On the rear deck of a small talking robot, a blue spot shows people behind it that it is awake. This part is that spot: it carries the light of a 3 mm LED, with a 3.8 mm flange and 4.2 mm of body ahead of the flange, from inside the painted shell to the outside. The shell offers a seat 8.1 mm wide, with a 6.1 mm hole running 5 mm further in from the seat's floor. The LED is pushed in from inside and held by the part, which in turn is held by the shell. Hands and cloths pass over it; otherwise it carries no load. Twenty are needed a year.

The piece is round and clear and only twenty are needed, so I turn it from blue acrylic rod. The tint makes the colour even when the LED is off.

A head 7.5 mm wide and 1.5 mm high sits in the seat with 0.3 mm of play a side. Its top edge is rounded by 0.8 mm, so that cloths don't catch. The 5.5 mm stem is 6 mm long and comes out 1 mm beyond the hole, where the LED can be reached; a 0.3 mm chamfer leads it in.

The stem is drilled 3.1 mm wide and 4.5 mm deep, so the LED goes in up to its flange. The drill's point stays as it is, because it only spreads the light. About 2 mm of acrylic remains above it. Glue holds both joints.

The model, in build123d:

```python
"""Lamp lens. The blue spot on the rear deck; z = 0 is the underside of its head."""

import math
from build123d import *

UP = (Align.CENTER, Align.CENTER, Align.MIN)
DOWN = (Align.CENTER, Align.CENTER, Align.MAX)
LENS_D, LENS_H, LENS_STEM_D, LENS_STEM_L, LENS_BORE, LENS_BORE_L = 7.5, 1.5, 5.5, 6, 3.1, 4.5
LENS_EDGE_R, DRILL_POINT = 0.8, 118
RING_LEAD_IN = 0.3

with BuildPart() as lens:
    Cylinder(LENS_D / 2, LENS_H, align=UP)
    fillet(lens.edges().sort_by(Axis.Z)[-1], LENS_EDGE_R)
    Cylinder(LENS_STEM_D / 2, LENS_STEM_L, align=DOWN)
    chamfer(lens.faces().sort_by(Axis.Z)[0].edges(), RING_LEAD_IN)
    with Locations((0, 0, -LENS_STEM_L)):  # takes a 3 mm LED
        Cylinder(LENS_BORE / 2, LENS_BORE_L, align=UP, mode=Mode.SUBTRACT)
        with Locations((0, 0, LENS_BORE_L)):
            Cone(LENS_BORE / 2, 0, LENS_BORE / 2 / math.tan(math.radians(DRILL_POINT / 2)), align=UP, mode=Mode.SUBTRACT)

result = lens.part
```
